- Needed: 2,000 a year of a one-piece flexible element that carries torque and shocks between two coupling halves.
- Datums: shaft axis and the first half's flange face. The second stands 50 mm away, 47 to 53.5 mm in running.
- Each half has five claws, 43 mm long, interlocking. Between them are ten pockets, 36° apart, with hollow flanks of 21.2 mm radius centred 90 mm from the axis.
- The pockets' inner throats are 26 mm wide, closing to 20 mm at peak twist.
- Claw inner faces lie at 69 mm radius, with a groove 5 mm wide and 1.5 mm deep, 25 mm from each flange. The element must stay in the first half while the second slides.
- Pushed together by hand, the claw tips must not touch.
- Five pockets work at a time: 3.8 kN each, 11.4 kN at peak.
- 3,250 rpm; 0.25° tilt; -20 to +80 °C, oil mist.

Ten solid round buffers of 42 mm fill the pockets with 0.2 mm of play a side. At 35 mm wide they carry 3.8 kN at under 4 MPa, even with the flanges at their widest.

The material is polyurethane of 93 Shore A, hot-cast in a two-part mould, because sections this thick must cure through without voids. The mould parts at mid-width. Its 0.5° of draft each way crowns the buffers, so 0.25° of tilt does not load their ends.

Necks 17 mm wide pass the closing throats and join the buffers to a band of 115 mm bore and 134 mm outside, 2 mm clear of the claws. In every second gap the band has an R3 bead that reaches 0.6 mm into the first half's groove. The other gaps stay plain, so the second half slides freely. Pads 1.5 mm high, on alternate sides of neighbouring buffers, meet the second flange at about 44 mm, just before the claw tips touch.

The model, in FreeCAD:

```python
"""Buffer ring. Round buffers on necks round a beaded inner band; axis Z, centred on z = 0."""

import math

import FreeCAD as App
import Part
from FreeCAD import Vector

CLAWS = 5
CLAW_PITCH = 360 / CLAWS
CLAW_L = 43
CLAW_INNER_D = 138
HOME_GAP = 1  # at the claw tips, halves pushed together, off their shafts
RUNNING_GAP = 7  # at the claw tips, as installed: flanges 50 apart
FLANGE_GAP = CLAW_L + HOME_GAP
RING_Z = (CLAW_L + RUNNING_GAP) / 2  # from the first hub's flange to the middle of the ring, z = 0 here
BUFFERS = 2 * CLAWS
BUFFER_ANGLE = CLAW_PITCH / 4
RING_D = 222
RING_W = 35
BUFFER_D = 42
BUFFER_CIRCLE_R = (RING_D - BUFFER_D) / 2
RING_EDGE = 1.5
RING_DRAFT = 0.5  # both ways from the middle, which also crowns the buffers
BAND_BORE = 115
BAND_D = 134
NECK_W = 17
NECK_FILLET_R = 2
BEAD_R = 3  # beads on the band, in every second gap, snap into the first hub's groove
BEAD_CATCH = 0.6
PAD_D = 24  # pads on alternate sides of neighbouring buffers stop the other hub when it is pushed home
PAD_DRAFT = 20
PAD_H = FLANGE_GAP - RING_Z - RING_W / 2

ORIGIN = Vector(0, 0, 0)
AXIS = Vector(0, 0, 1)


def turn(point, angle):
    return App.Rotation(AXIS, angle).multVec(point)


def step(start, direction, distance):
    return start + direction * (distance / direction.Length)


def outline(z):
    """Outer profile of the ring at height z, drawn in by the draft."""
    inset = z * math.tan(math.radians(RING_DRAFT))
    band_r = BAND_D / 2 - inset
    buffer_r = BUFFER_D / 2 - inset
    neck_y = NECK_W / 2 - inset
    fillet_r = NECK_FILLET_R + inset

    # centres of the buffer and of the fillets at both ends of the neck
    buffer = Vector(BUFFER_CIRCLE_R, 0, 0)
    y = NECK_W / 2 + NECK_FILLET_R
    inner = Vector(math.sqrt((BAND_D / 2 + NECK_FILLET_R) ** 2 - y**2), y, 0)
    outer = Vector(BUFFER_CIRCLE_R - math.sqrt((BUFFER_D / 2 + NECK_FILLET_R) ** 2 - y**2), y, 0)

    down = Vector(0, -1, 0)
    to_buffer = (buffer - outer) * (1 / (buffer - outer).Length)
    to_band = inner * (-1 / inner.Length)
    side = [
        step(outer, to_buffer, fillet_r),
        step(outer, to_buffer + down, fillet_r),
        Vector(outer.x, neck_y, 0),
        Vector(inner.x, neck_y, 0),
        step(inner, to_band + down, fillet_r),
        step(inner, to_band, fillet_r),
    ]
    points = [Vector(p.x, -p.y, 0) for p in reversed(side)]
    points += [Vector(BUFFER_CIRCLE_R + buffer_r, 0, 0)] + side
    pitch = 360 / BUFFERS
    points += [turn(Vector(band_r, 0, 0), pitch / 2), turn(points[0], pitch)]

    edges = []
    for i in range(BUFFERS):
        p = [turn(point, BUFFER_ANGLE + i * pitch) + Vector(0, 0, z) for point in points]
        edges += [
            Part.Arc(p[0], p[1], p[2]).toShape(),
            Part.LineSegment(p[2], p[3]).toShape(),
            Part.Arc(p[3], p[4], p[5]).toShape(),
            Part.Arc(p[5], p[6], p[7]).toShape(),  # buffer
            Part.Arc(p[7], p[8], p[9]).toShape(),
            Part.LineSegment(p[9], p[10]).toShape(),
            Part.Arc(p[10], p[11], p[12]).toShape(),
            Part.Arc(p[12], p[13], p[14]).toShape(),  # band
        ]
    return Part.Wire(edges)


# upper half, then its mirror image
half = Part.makeLoft([outline(0), outline(RING_W / 2)], True, True)
bore_top_r = BAND_BORE / 2 + RING_W / 2 * math.tan(math.radians(RING_DRAFT))
half = half.cut(Part.makeCone(BAND_BORE / 2, bore_top_r, RING_W / 2))
half = half.makeFillet(RING_EDGE, [e for e in half.Edges if e.CenterOfMass.z > RING_W / 2 - 0.01])
ring = half.fuse(half.mirror(ORIGIN, AXIS)).removeSplitter()

extras = []
bead_centre = Vector(CLAW_INNER_D / 2 + BEAD_CATCH - BEAD_R, 0, 0)
bead_profile = Part.Face(Part.Wire(Part.makeCircle(BEAD_R, bead_centre, Vector(0, -1, 0))))
for claw in range(CLAWS):
    profile = bead_profile.rotated(ORIGIN, AXIS, claw * CLAW_PITCH - BUFFER_ANGLE)
    extras.append(profile.revolve(ORIGIN, AXIS, 2 * BUFFER_ANGLE))

pad_end_r = PAD_D / 2 - PAD_H * math.tan(math.radians(PAD_DRAFT))
for side in (1, -1):
    for claw in range(CLAWS):
        base = turn(Vector(BUFFER_CIRCLE_R, 0, side * RING_W / 2), claw * CLAW_PITCH + side * BUFFER_ANGLE)
        extras.append(Part.makeCone(PAD_D / 2, pad_end_r, PAD_H, base, Vector(0, 0, side)))

result = ring.multiFuse(extras).removeSplitter()
Part.show(result)
```
